A push-together toy rover needs a trim sill along the left edge of its cabin floor, 30,000 a year, fitted by hand from the side without glue. Take the rear top corner of that edge as datum: the floor is 2.5 mm thick, its edge runs 56.6 mm forward, and behind the corner it steps inward and leaves the space open. A notch 8.45 mm wide and 2 mm deep, open outward, is centred 29.35 mm ahead of the datum; a seat's side wall stands 2 mm in from the edge, from 3.6 to 32.6 mm ahead, and a fender hangs 0.3 mm outside the edge over the first 3.6 mm. The sill shows its outer face, and must not lift at the rear when a fingertip pushes it with 1 N.

The strip between seat wall and floor edge is 2 mm wide, so 2 mm plywood fills it and stays behind the fender. Laser cutting gives the outline and the engraved panel lines in one setting.

A post 8.5 mm wide drops through the floor's thickness and is 0.05 mm tight in the notch. That friction is all that resists an outward pull. One post alone would let the long rear end lift, so the sill wraps round the floor's rear corner: 2.5 mm of wood behind it and a 2.4 mm finger below. The throat is 2.56 mm high, which lets it slide over the 2.5 mm floor from the side.

Along the floor the strip is 3.5 mm high, and 5.5 mm at a raised step. The post rises to 9.5 mm and has a 4.5 x 3.5 mm window.

CAD program (CadQuery, mm):

```python
"""Left sill. On the finished piece X runs rearward and Y up, with the engraved outer face at Z = 2; the floor's rear top corner is at X = -19.4, Y = 0."""

import cadquery as cq

PLY = 2.0  # bodywork
THICK_PLY = 2.5  # chassis, fenders and treads; sanded to order
RELIEF = 0.12  # sheet varies, so a slot is this much wider than the sheet in it; the sill's throat takes half
LINE_WIDTH, LINE_DEPTH = 0.3, 0.3  # engraved in two passes
CABIN_FRONT = 76
RAIL_R = 19
RAIL_PLAY = 0.4
SILL_H = 3.5
WHEEL_BAY = RAIL_R + RAIL_PLAY
SILL_POST, SILL_POST_H = (44.5, 53), 9.5
SILL_STEP, SILL_WINDOW = (24, 0, 38, 5.5), (46.5, 4, 51, 7.5)
SILL_HOOK, SILL_HOOK_END = 2.5, 22.5  # behind the rear fender the sill wraps round the floor's corner


def block(x0, y0, x1, y1):
    return (
        cq.Workplane("XY")
        .center((x0 + x1) / 2, (y0 + y1) / 2)
        .rect(abs(x1 - x0), abs(y1 - y0))
        .extrude(PLY)
    )


def frame(x0, y0, x1, y1):
    return [(x0, y0, x1, y0), (x1, y0, x1, y1), (x1, y1, x0, y1), (x0, y1, x0, y0)]


LINES = [
    (20.5, 1, 26, 1), (36, 1.8, 47.3, 1.8), (50.2, 1.8, 75.5, 1.8), *frame(26, 1.4, 36, 4.3), (28, 2.9, 34, 2.9),
    *[(x, -1.7, x, 3.5) for x in (47.3, 48.75, 50.2)], *frame(45.8, -1.7, 51.7, -0.6), (29, 0.4, 29, 1.4), (33, 0.4, 33, 1.4),
]


def groove(x0, y0, x1, y1):
    """A line along X or Y, cut square at its ends."""
    return (
        cq.Workplane("XY", origin=((x0 + x1) / 2, (y0 + y1) / 2, PLY))
        .rect(abs(x1 - x0) or LINE_WIDTH, abs(y1 - y0) or LINE_WIDTH)
        .extrude(-LINE_DEPTH)
    )


def make_right_sill():
    """Pushed on to the floor's edge from the side, until it lies against the seat."""
    piece = (
        block(WHEEL_BAY - SILL_HOOK, -THICK_PLY - SILL_HOOK, SILL_HOOK_END, SILL_H)
        .cut(block(WHEEL_BAY, -THICK_PLY - RELIEF / 2, SILL_HOOK_END, 0))
        .union(block(WHEEL_BAY, 0, CABIN_FRONT, SILL_H))
        .union(block(*SILL_STEP))
        .union(block(SILL_POST[0], -THICK_PLY, SILL_POST[1], SILL_POST_H))
        .cut(block(*SILL_WINDOW))
    )
    for line in LINES:
        piece = piece.cut(groove(*line))
    return piece


result = make_right_sill().mirror("YZ")
```
